Needed: the last wheel of the gear train that swings a toy robot's arm. It must also let the arm slip when a child forces it, at 0.35 N m.

The gear-case floor is at z = -0.2 mm and the lid at z = 7.8 mm. The driving pinion has 10 teeth, module 0.8, 20°, profile shift +0.4, and a centre distance of 19.2 mm. The ratio is 3.8. The surrounding case is 32.8 mm wide inside. Below the floor a bearing bore of 11.6 mm reaches z = -5.

The arm's axle comes through the middle. It is 8.1 mm across with two flats, reaches down to z = -5, and turns freely in your part. On it sits an acetal click spring, 5 mm thick. Its four noses, 0.7 mm in radius, reach 12.2 mm from the axis and want a step every 11.25°.

The wheel runs greased, indoors; 200,000 a year.

Putting the clutch inside the wheel saves both a piece and length on the axle. The ratio gives 38 teeth, and a shift of -0.4 matches the pinion at the given centres. The tips then measure 31.4 mm, at least 0.6 mm clear of the case.

At 0.35 N m the teeth carry 0.35 / 0.0152 = 23 N over a face of 7.6 mm. That face leaves 0.2 mm to the floor and 0.2 mm to the lid.

The inside is a cup with a 2 mm floor. Its wall has 32 notches between radii of 11.4 and 12 mm, 5.6 mm deep for the 5 mm spring. About 1.8 mm of material remains between notches and gear teeth. I use PA6, so that the acetal noses do not rub on their own kind.

A hub of 11.4 mm runs in the case, and its 8.3 mm bore lets the axle turn. Both sets of teeth stand in the same mould core, which keeps them concentric.

CAD program (build123d, mm):

```python
"""Clutch gear. The last wheel of an arm's train, with the toothed ring of the shoulder's clutch in it."""

import math
from build123d import *

WALL = 2
DRAFT = 1
RIB_DRAFT = 0.6
GAP, LEAD_IN = 0.1, 0.4  # between mouldings that lie on each other; chamfer at a bore's mouth
PLAY = 0.2
CLICKS = 32
CLICK = 360 / CLICKS
CLICK_CREST = 11.4
CLICK_ROOT = 12
KEY_D = 8
MODULE = 0.5
SHIFT = 0.4
BACKLASH = 0.1
ARM_MODULE = 0.8
CLUTCH_TEETH = 38
CLUTCH_L, CLUTCH_HUB = 7.6, (11.4, 5)


def cut(*tools):
    add(list(tools), mode=Mode.SUBTRACT)


def polar(r, degrees):
    return r * math.cos(math.radians(degrees)), r * math.sin(math.radians(degrees))


def moved_out(points, grow):
    """The corners of a closed outline whose sides are moved outward by grow; radii follow."""
    spots = [Vector(p[0], p[1]) for p in points]
    turn = math.copysign(1, sum(a.cross(b).Z for a, b in zip(spots, spots[1:] + spots[:1])))
    corners = []
    for k, (p, b) in enumerate(zip(points, spots)):
        u, v = (b - spots[k - 1]).normalized(), (spots[(k + 1) % len(spots)] - b).normalized()
        corner = b + Vector(u.Y + v.Y, -u.X - v.X) * (turn * grow / (1 + u.dot(v)))
        corners.append((corner.X, corner.Y, *[max(r + grow * math.copysign(1, u.cross(v).Z * turn), 0.15) for r in p[2:] if r]))
    return corners


def outline(points, z=0.0):
    """A closed wire through corners (x, y) or (x, y, radius)."""
    spots, corners = [Vector(p[0], p[1], z) for p in points], []
    for k, (p, b) in enumerate(zip(points, spots)):
        u, v = (b - spots[k - 1]).normalized(), (spots[(k + 1) % len(spots)] - b).normalized()
        r, half = sum(p[2:]), math.radians(u.get_angle(v)) / 2
        corners.append([b - u * r * math.tan(half), b + (v - u).normalized() * (r / math.cos(half) - r), b + v * r * math.tan(half)] if r else [b])
    edges = []
    for corner, following in zip(corners, corners[1:] + corners[:1]):
        edges += [Edge.make_three_point_arc(*corner)] if len(corner) == 3 else []
        edges.append(Edge.make_line(corner[-1], following[0]))
    return Wire(edges)


def prism(points, z0, z1, draft=DRAFT, grow=0.0):
    """An outline extruded from z0 to z1. It narrows on the way by the draft, or widens if that is negative."""
    lean = abs(z1 - z0) * math.tan(math.radians(draft))
    return Solid.make_loft([outline(moved_out(points, grow), z0), outline(moved_out(points, grow - lean), z1)], ruled=True)


def rod(d, z0, z1, at=(0, 0), draft=0.0):
    """A round of diameter d at z0, which narrows toward z1 by the draft."""
    length, base = abs(z1 - z0), Plane((*at, z0), x_dir=(1, 0, 0), z_dir=(0, 0, z1 - z0))
    return Solid.make_cone(d / 2, d / 2 - length * math.tan(math.radians(draft)), length, base) if draft else Solid.make_cylinder(d / 2, length, base)


def lead_in(d, z, way, at=(0, 0)):
    """The chamfer at the mouth of a bore that runs this way from z."""
    return rod(d + 2 * LEAD_IN, z, z + way * (LEAD_IN + GAP), at, 45)


def click_ring(z0, z1):
    """The room inside a toothed ring, with a notch on +x."""
    corners = [polar(r, (k + part) * CLICK) for k in range(CLICKS) for r, part in ((CLICK_ROOT, -0.04), (CLICK_ROOT, 0.04), (CLICK_CREST, 0.47), (CLICK_CREST, 0.53))]
    return prism(corners, z0, z1, -RIB_DRAFT)


def teeth(count, shift, module=MODULE):
    """An involute gear's face, 20 degrees, with a tooth on +x."""
    angle, pitch = math.radians(20), module * count / 2
    base, root, tip = pitch * math.cos(angle), pitch - module * (1.25 - shift), pitch + module * min(1 + shift, 1.2)

    def flank(k, way, r):
        roll = math.acos(min(base / r, 1))
        half = (math.pi / 2 + 2 * shift * math.tan(angle) - BACKLASH / module) / count + math.tan(angle) - angle - math.tan(roll) + roll
        return polar(r, 360 * k / count + way * math.degrees(half))

    radii, edges = (root, (root + tip) / 2, tip), []
    for k in range(count):
        edges.append(Edge.make_three_point_arc(*[flank(k, -1, r) for r in radii]))
        edges.append(Edge.make_line(flank(k, -1, tip), flank(k, 1, tip)))
        edges.append(Edge.make_three_point_arc(*[flank(k, 1, r) for r in radii[::-1]]))
        edges.append(Edge.make_line(flank(k, 1, root), flank(k + 1, -1, root)))
    return Face(Wire(edges))


d, long = CLUTCH_HUB
with BuildPart() as gear:
    extrude(teeth(CLUTCH_TEETH, -SHIFT, ARM_MODULE), CLUTCH_L)
    add([rod(d, 0, LEAD_IN - long), rod(d, LEAD_IN - long, -long, draft=45)])
    cut(click_ring(WALL, CLUTCH_L), rod(KEY_D + PLAY + GAP, -long, WALL), lead_in(KEY_D + PLAY + GAP, WALL, -1))

result = gear.part
```
